In a small high-pressure water pump, this piece turns with a 15 mm motor shaft at 3,200 rpm and drives three plungers, on a circle of 19 mm radius, through a stroke of 7.4 mm. Its back stands on the inner ring of a 6202 bearing; from that datum, the running face of a 51106 thrust bearing (30 mm bore, 47 mm outside, 11 mm high) must cross the shaft's axis at 19.5 mm, and a 5 x 5 x 10 mm key lies between 1 and 11 mm. Each plunger pushes back with 588 N, the motor gives up to 5 N m, the room is 55 mm across and half full of oil, unbalance should be small because the pump hangs on a light aircraft, and 300 are needed a year.

The stroke sets the slant: 7.4 mm over 38 mm is 11°. I turn a 52 mm blank from 42CrMo4 with a 15.02 mm bore, then mill the slanted seat. A spigot, 30.012 mm across and 5 mm high, takes the thrust bearing with a light press.

A 20.6 mm raised ring at the back touches only the shaft bearing's inner ring. The keyway is broached 5 mm wide.

A slanted plate has one thick side, which would shake the pump. I mill that half away behind the seat and leave a 2.5 mm floor round a hub of 12 mm radius. The remaining unbalance, with the bearing, is an estimated 10 g mm, or about 1 N at full speed, still to be tested.

The thin floor is why the steel is strong. On the milled side the spigot reaches past the hub and backs the floor out to 15 mm from the seat's centre, so only beyond that is it 2.5 mm thick. The thrust bearing's balls, on a circle of 19.25 mm radius, press 4.25 mm outside the spigot; 588 N x 4.25 mm, spread over about 40 mm of floor, gives roughly 60 MPa, which quenched and tempered 42CrMo4 bears easily.

The model, in build123d:

```python
"""Wobble plate. The back, which stands on the shaft bearing's inner ring, is at z = -63; the plungers lie toward +Z."""

from build123d import *

UP = (Align.CENTER, Align.CENTER, Align.MIN)
SHAFT_D = 15
BEARING_W = 11
BEARING_Z = -74
WOBBLE = 11
WOBBLE_D = 52
RACE_Z = -43.5
THRUST_BORE = 30
THRUST_H = 11
WOBBLE_SPIGOT = 5
SPIGOT_D = THRUST_BORE + 0.012  # m5
BALANCE_FLOOR, BALANCE_HUB, BALANCE_Y = 2.5, 12, -3.3  # the thick half is milled away behind, which balances plate and bearing
KEY = 5
KEYWAY_TO = 9.8


def turned(profile):
    """The half section of a round piece, from its (radius, z) corners."""
    with BuildSketch(Plane.XZ) as section:
        Polygon(*profile, align=None)
    return section.sketch


def slab(x0, y0, z0, x1, y1, z1, mode=Mode.ADD):
    add(Solid.make_box(x1 - x0, y1 - y0, z1 - z0, Plane((x0, y0, z0))), mode=mode)


def way(place, *direction):
    return tuple((place * Pos(*direction)).position - place.position)


RACE = Pos(0, 0, RACE_Z) * Rot(WOBBLE, 0, 0)


def wobble_blank_profile():
    back, r = BEARING_Z + BEARING_W, WOBBLE_D / 2
    return [(SHAFT_D / 2 + 0.01, back), (10.3, back), (10.3, back + 1), (r - 0.5, back + 1), (r, back + 1.5), (r, RACE_Z - 2), (SHAFT_D / 2 + 0.01, RACE_Z - 2)]


def balance_relief():
    """What is milled away behind the bearing's seat, seen along the seat's axis."""
    with BuildSketch() as relief:
        with Locations((0, BALANCE_Y)):
            Rectangle(WOBBLE_D + 20, WOBBLE_D, align=(Align.CENTER, Align.MIN))
            Circle(BALANCE_HUB, mode=Mode.SUBTRACT)
        fillet(relief.vertices().filter_by(lambda v: abs(abs(v.X) - BALANCE_HUB) < 0.01), 4.2)
    return relief.sketch


with BuildPart() as part:
    revolve(turned(wobble_blank_profile()), Axis.Z)
    with BuildPart(Plane(RACE).offset(-THRUST_H), mode=Mode.SUBTRACT):
        Cylinder(WOBBLE_D, 20, align=UP)
        Cylinder(SPIGOT_D / 2, WOBBLE_SPIGOT, align=UP, mode=Mode.SUBTRACT)
    extrude(Plane(RACE).offset(-THRUST_H - BALANCE_FLOOR) * balance_relief(), 20, dir=way(RACE, 0, 0, -1), mode=Mode.SUBTRACT)
    slab(0, -KEY / 2, BEARING_Z, KEYWAY_TO, KEY / 2, 0, Mode.SUBTRACT)

result = part.part
```
